High on each flank of an underwater vehicle sits a float that keeps it upright, filled with at least 1.9 litres of poured rigid foam that backs its skin against 3 bar. It bolts to a 3 mm side plate with two M5 x 35 bolts 430 mm apart, with washers and lock nuts inside the plate; the rear hole is round and the front one a slot 18 mm long, and screw heads stand 2.2 mm proud of the plate between them and 17 mm behind the rear one. Thrusters begin 68 mm below the line of the bolts and a wing screw's sweep 27 mm beyond the front bolt, and 1,000 floats a year have to survive sun, salt and knocks.

A closed, hollow body at 1,000 a year suits rotomoulding, with a simple tool and tough HDPE. The wall is 3 mm. The body is about 477 mm long, 110 mm high and 66.5 mm deep, with tapered noses that stay short of the wing screw.

It stands 3.5 mm off the plate on two conical feet, so it clears the screw heads by 1.3 mm. Each bolt passes through a moulded sleeve, which keeps the foam sealed. Its head sits in a recess in the nose, on a seat 20 mm from the plate, and that leaves about 10 mm of a 35 mm bolt for the nut.

A 20 mm port is drilled in the outer face after moulding. The foam is poured in there, and a spin-welded plug closes it. Moulding scatter is left to the plate's slot.

The part in build123d (millimetres):

```python
"""Float: x along the line of the bolts from midway between them, y up, z outward from the plate's outer face."""

import functools
import math
from bisect import bisect
from itertools import accumulate
from build123d import *

SIDES = (-1, 1)  # the float's two ends, along x
FLOAT_WALL = 3
FLOAT_GAP = 3.5
FLOAT_PARTING = 13
FLOAT_HALF = [(60, 55, 70), (140, 55, 70), (175, 51, 67), (203, 40, 55), (220, 32, 42), (233, 26, 31)]  # x, half height, reach from the plate
FLOAT_ROWS = [(s * x, -h, h, FLOAT_GAP, w, (2.7, 4), FLOAT_PARTING) for s in SIDES for x, h, w in FLOAT_HALF[::s]]
FLOAT_BOLT_X, FLOAT_HOLE, FLOAT_SEAT, FLOAT_POCKET_W, FLOAT_FOOT_D, FLOAT_PORT_D = 215, 6.6, 20, 22, 18, 20


def outline(corners, z=0):
    """A face through corners (x, y) or (x, y, radius)."""
    with BuildSketch() as sketch:
        Polygon(*[c[:2] for c in corners], align=None)
        for c in corners:
            if len(c) > 2 and c[2]:
                fillet(sketch.vertices().sort_by_distance((*c[:2], 0))[0], c[2])
    face = sketch.sketch.face()
    return Pos(0, 0, z) * (face if face.normal_at().Z > 0 else -face)


def drafted(face, height, draft):
    """A prism that narrows away from its face, upward or downward."""
    prism, z = Solid.extrude_taper(face, (0, 0, abs(height)), draft), face.center().Z
    return prism if (prism.center().Z > z) == (height > 0) else prism.mirror(Plane.XY.offset(z))


def turned(profile):
    """A round body about z from corners (r, z)."""
    with BuildPart() as body:
        revolve(Plane.XZ * outline(profile), axis=Axis.Z)
    return body.part


def pin(d, z0, z1, draft=0.5):
    """A round boss or core pin, d across at z0, that narrows toward z1."""
    return turned([(0, z0), (d / 2, z0), (d / 2 - abs(z1 - z0) * math.tan(math.radians(draft)), z1), (0, z1)])


def section(x, y0, y1, z0, z1, n, mid, slope):
    """The outline across x: widest at mid, with fullness n above and below, and draft."""
    y, half, edges = (y0 + y1) / 2, (y1 - y0) / 2, []
    for high, power in zip((z1 - mid, z0 - mid), n):
        lean = min(slope * abs(high), 0.6 * half)
        turns = [k * math.pi / 400 for k in range(401)]
        rise = [abs(math.sin(t)) ** (2 / power) if 0 < k < 400 else 0 for k, t in enumerate(turns)]
        fine = [Vector(x, y + (half - lean * r) * math.copysign(abs(math.cos(t)) ** (2 / power), math.cos(t)), mid + high * r) for t, r in zip(turns, rise)]
        run = [0, *accumulate((b - a).length for a, b in zip(fine, fine[1:]))]
        spots = [(bisect(run, s := run[-1] * k / 12) - 1, s) for k in range(1, 12)]
        points = [fine[0], *(fine[i] + (fine[i + 1] - fine[i]) * ((s - run[i]) / (run[i + 1] - run[i])) for i, s in spots), fine[-1]]
        ways = [Vector(0, -lean, way * high).normalized() * (run[-1] / 12) for way in (1, -1)]
        edges.append(Edge.make_spline(points, ways, parameters=list(range(13)), scale=False))
    return Wire(edges)


def even(rows, count):
    """Rows at even steps, on curves that pass through the given ones without overshoot."""
    flat = [(*r[:5], *r[5], r[6]) for r in rows]
    steps = [math.hypot(b[0] - a[0], max(abs(v - u) for u, v in zip(a[1:5], b[1:5]))) for a, b in zip(flat, flat[1:])]
    rates = [[(v - u) / h for u, v in zip(a, b)] for a, b, h in zip(flat, flat[1:], steps)]
    slopes = [rates[0], *([2 * p * q / (p + q) if p * q > 0 else 0 for p, q in zip(a, b)] for a, b in zip(rates, rates[1:])), rates[-1]]
    out = []
    for i in range(count):
        s, k = i * sum(steps) / (count - 1), 0
        while k < len(steps) - 1 and s > steps[k]:
            s, k = s - steps[k], k + 1
        t, h = s / steps[k], steps[k]
        r = [(1 + 2 * t) * (1 - t) ** 2 * a + t * (1 - t) ** 2 * h * p + t * t * (3 - 2 * t) * b + t * t * (t - 1) * h * q for a, b, p, q in zip(flat[k], flat[k + 1], slopes[k], slopes[k + 1])]
        out.append((*r[:5], (r[5], r[6]), r[7]))
    return out


def lofted(rows, wall=0.0, edge=6, count=36):
    """A smooth body along x through rows (x, y0, y1, z0, z1, fullness, widest), its flat ends rounded by edge beyond the last rows; with wall, the room inside."""
    slope = lambda k, i: (rows[min(k + 1, len(rows) - 1)][i] - rows[max(k - 1, 0)][i]) / (rows[min(k + 1, len(rows) - 1)][0] - rows[max(k - 1, 0)][0])
    inset = [(r[0], *(r[i] + wall * math.hypot(1, slope(k, i)) * (1 if i % 2 else -1) for i in range(1, 5)), *r[5:]) for k, r in enumerate(rows)]
    radius = edge - wall
    end = lambda r, way: [(r[0] - way * radius * math.sqrt(1 - f * f), *(r[i] + radius * (1 - f) * (1 if i % 2 else -1) for i in range(1, 5)), *r[5:]) for f in (0.4, 0.7, 0.9, 1)]
    laid = even(end(inset[0], 1) + inset[1:-1] + end(inset[-1], -1)[::-1], count)
    return Solid.make_loft([section(*r, math.tan(math.radians(2))) for r in laid])


def float_pockets(wall=0.0):
    """The bolt recess in each nose."""
    x0, half = FLOAT_BOLT_X - FLOAT_POCKET_W / 2 - wall, FLOAT_POCKET_W / 2 + wall
    pocket = drafted(outline([(x0 - 2, -half - 2, 8 + wall), (x0 + 60, -half - 2), (x0 + 60, half + 2), (x0 - 2, half + 2, 8 + wall)], FLOAT_SEAT + 50), -50 - wall, 2)
    pocket = pocket.fillet(3 + wall, pocket.faces().sort_by(Axis.Z)[0].edges().filter_by(lambda edge: edge.center().X < x0 + 50))
    return [pocket, Rot(0, 0, 180) * pocket]


@functools.cache
def float_body():
    with BuildPart() as body:
        add(lofted(FLOAT_ROWS))
        with Locations(*[(s * FLOAT_BOLT_X, 0, 0) for s in SIDES]):  # feet keep it off the screw heads
            add(pin(FLOAT_FOOT_D, FLOAT_PARTING - 3, 0, 20))
        add(float_pockets(), mode=Mode.SUBTRACT)
        with Locations(*[(s * FLOAT_BOLT_X, 0, 0) for s in SIDES]):
            Cylinder(FLOAT_HOLE / 2, 3 * FLOAT_SEAT, mode=Mode.SUBTRACT)
    return body.part


@functools.cache
def float_room(wall=FLOAT_WALL):
    with BuildPart() as room:
        add(lofted(FLOAT_ROWS, wall))
        add(float_pockets(wall), mode=Mode.SUBTRACT)
        with Locations(*[(s * FLOAT_BOLT_X, 0, 0) for s in SIDES]):
            Cylinder(FLOAT_HOLE / 2 + wall, 3 * FLOAT_SEAT, mode=Mode.SUBTRACT)
        skin = [edge for face in room.faces() if face.area > 20000 for edge in face.edges()]
        fillet([edge for edge in skin if abs((at := edge.center()).X) > FLOAT_BOLT_X - 20 and at.Z > FLOAT_SEAT - 1 and abs(at.Y) < 17], 1.2)  # the ridge round each recess
    return room.part


FLOAT_W = FLOAT_HALF[0][2]

with BuildPart() as shell:
    add(float_body())
    add(float_room(), mode=Mode.SUBTRACT)
    with Locations((0, 0, FLOAT_W)):  # the foam is poured in here
        Cylinder(FLOAT_PORT_D / 2, 4 * FLOAT_WALL, mode=Mode.SUBTRACT)

result = shell.part
```
